We need a folding rotor blade for a small quadcopter, for the two rotors that turn clockwise seen from above. Two sit on each rotor, so 200,000 a year plus spares.

Datum: the pivot axis, 7 mm from the rotor's axis, with +x outward along the open blade. The pivot is a fixed steel shoulder, 2.8 mm across. The root lies in a slot 2.1 mm high, centred on z = 0. A flat bar in the hub, 3.19 mm from the pivot toward the rotor's axis, must stop the blade at 90° each way; between those it swings freely and centrifugal pull opens it.

The tip must stay within 63 mm of the rotor's axis. Top speed is 16,000 rpm, and each blade should then lift about 0.8 N. Expect grass, sun, cold mornings and fingers.

Centrifugal pull governs the root. At about 0.9 g, centred 32 mm from the rotor's axis, the blade pulls 0.0009 × 1,676² × 0.032 = 81 N at top speed. Beside the pivot hole 2.9 × 1.9 mm of section remains, so the stress is about 15 MPa. PA6-GF30 carries that and is stiff enough for a thin blade; moulding gives the twist.

The tip is 54 mm from the pivot, 61 mm from the rotor's axis. Seen from above, the leading edge faces −y. The chord is widest, 18 mm, near x 18, and narrows to about 8 mm at the tip. Pitch falls from about 14° to 9° outward, since the tip moves faster. Thickness falls from 1.6 mm at the root to 0.9 mm.

The eye is 1.9 mm high, with 0.1 mm free above and below, and its hole is 3.0 mm. Its end is rounded to swing past the hub's bar; its flanks widen to 3.15 mm from the centreline and meet the bar at 90°. A shallow dimple marks the root's top.

The letters CW in the upper face mark the blade's hand. Its mirror image, for the two rotors that turn the other way, has the same eye and dimple and fits this hub too; there it would push down instead of lifting, and the drone would tip over at take-off. The letters stand near x 20, where the blade is broad and even, 3 mm high and 0.2 mm deep, which leaves about 0.9 mm under them.

CAD program (CadQuery, mm):

```python
"""Blade CW."""

from math import radians, tan
import cadquery as cq

RUN = 0.2
PIVOT_R = 7
PIVOT_D = 2.8
ROTOR_R, EYE_R, EYE_H, ROOT_DIMPLE = 61, 3.15, 1.9, (5.6, 1.2, 0.2)  # ROTOR_R: from the rotor's axis to the tip
BLADE = [(3, -2.2, 2.2, 0, 0, 1.6), (5.5, -2.6, 2.5, 0, 0, 1.6), (9, -4.6, 4.2, -0.2, 0.2, 1.4), (13, -8.4, 5.8, -1.1, 1.6, 1.2), (18, -11.8, 6.4, -1.8, 2.6, 1.1),
         (30, -9.4, 5.8, -1.0, 2.6, 1.0), (42, -6.6, 5.0, 0.4, 2.8, 0.95), (55, -3.6, 4.0, 1.6, 2.8, 0.9)]  # from the pivot: trailing and leading edge, their heights, thickness
MARK_DEPTH = 0.2
MARK = [[(19.2, 1.2), (19.2, 1.7), (17.5, 1.7, 0.5), (17.5, 3.7, 0.5), (19.2, 3.7), (19.2, 4.2), (17, 4.2, 1), (17, 1.2, 1)],
        [(20.4, 1.2), (20.9, 1.2), (21.4, 3.2), (21.9, 1.2), (22.4, 1.2), (23.1, 4.2), (22.6, 4.2), (22.14, 2.23), (21.65, 4.2), (21.15, 4.2), (20.66, 2.23), (20.2, 4.2), (19.7, 4.2)]]  # outlines of the letters C and W


def slope(angle):
    return tan(radians(angle))


def slab(points, low, high):
    """An upright prism through corners (x, y) or (x, y, radius)."""
    body = cq.Workplane("XY").workplane(offset=low).polyline([p[:2] for p in points]).close().extrude(high - low)
    for x, y, r in [p for p in points if len(p) == 3]:
        body = body.edges(cq.selectors.NearestToPointSelector((x, y, (low + high) / 2))).fillet(r)
    return body


def eased(rows, count):
    """Rows at even steps of their first number, on curves through the given ones that never overshoot."""
    rates = [[(v - u) / (b[0] - a[0]) for u, v in zip(a, b)] for a, b in zip(rows, rows[1:])]
    slopes = [rates[0], *([2 * p * q / (p + q) if p * q > 0 else 0 for p, q in zip(a, b)] for a, b in zip(rates, rates[1:])), rates[-1]]
    out = []
    for i in range(count):
        x = rows[0][0] + (rows[-1][0] - rows[0][0]) * i / (count - 1)
        k = min(sum(r[0] <= x for r in rows), len(rows) - 1) - 1
        h = rows[k + 1][0] - rows[k][0]
        t = (x - rows[k][0]) / h
        out.append([(1 + 2 * t) * (1 - t) ** 2 * a + t * (1 - t) ** 2 * h * p + t * t * (3 - 2 * t) * b + t * t * (t - 1) * h * q
                    for a, b, p, q in zip(rows[k], rows[k + 1], slopes[k], slopes[k + 1])])
    return out


def blade_line(row, t, side=0):
    """A point t of the way from trailing to leading edge: on the camber line, or on the upper or lower face."""
    x, y0, y1, z0, z1, thick = row
    bow = 4 * t * (1 - t)
    camber = 0.04 * max(y1 - y0 - 9, 0) * bow
    return cq.Vector(x, y0 + (y1 - y0) * t, z0 + (z1 - z0) * t + camber + side * (0.33 + (thick / 2 - 0.33) * (1 - (2 * t - 1) ** 4)))


def blade_curve(row, side):
    return cq.Edge.makeSpline([blade_line(row, k / 6, side) for k in range(7)], parameters=[float(k) for k in range(7)])


def make_blade_ccw():
    """Along +x from its pivot, leading edge toward +y."""
    tip, heel = ROTOR_R - PIVOT_R, EYE_R - 0.2
    sections = [cq.Wire.assembleEdges([blade_curve(row, 1), cq.Edge.makeLine(blade_line(row, 1, 1), blade_line(row, 1, -1)),
                                       blade_curve(row, -1), cq.Edge.makeLine(blade_line(row, 0, -1), blade_line(row, 0, 1))])
                for row in eased(BLADE, 19)]
    blade = cq.Workplane(obj=cq.Solid.makeLoft(sections))
    blade = blade.intersect(slab([(0, -20), (tip - 3, -20), (tip, -2.5, 3), (tip - 2, 3.4, 5), (tip - 8, 9), (0, 9)], -5, 6))

    root = (
        cq.Workplane("XY")
        .workplane(offset=-EYE_H / 2)
        .moveTo(0, -heel)
        .lineTo(1.5, -heel)
        .lineTo(4.2, -EYE_R)
        .lineTo(7.5, -1.7)
        .lineTo(7.5, 1.7)
        .lineTo(4.2, EYE_R)
        .lineTo(1.5, heel)
        .lineTo(0, heel)
        .threePointArc((-heel, 0), (0, -heel))
        .close()
        .extrude(EYE_H)
        .edges("|Z and >X")
        .fillet(0.8)
    )

    pivot = cq.Workplane("XY").circle((PIVOT_D + RUN) / 2).extrude(2, both=True)
    x, d, depth = ROOT_DIMPLE
    r, length = (d + 0.4) / 2, depth + 0.2
    dimple = cq.Solid.makeCone(r, r - length * slope(35), length, cq.Vector(x, 0, EYE_H / 2 + 0.2), cq.Vector(0, 0, -1))
    return blade.union(root).cut(pivot).cut(cq.Workplane(obj=dimple))


def make_blade_cw():
    """Its letters are cut after the mirroring, so that they read true, and follow the upper face at an even depth."""
    blade = make_blade_ccw().mirror("XZ")
    floor = blade.translate((0, 0, -MARK_DEPTH))
    for letter in MARK:
        blade = blade.cut(slab(letter, -5, 5).cut(floor))
    return blade


result = make_blade_cw()
```
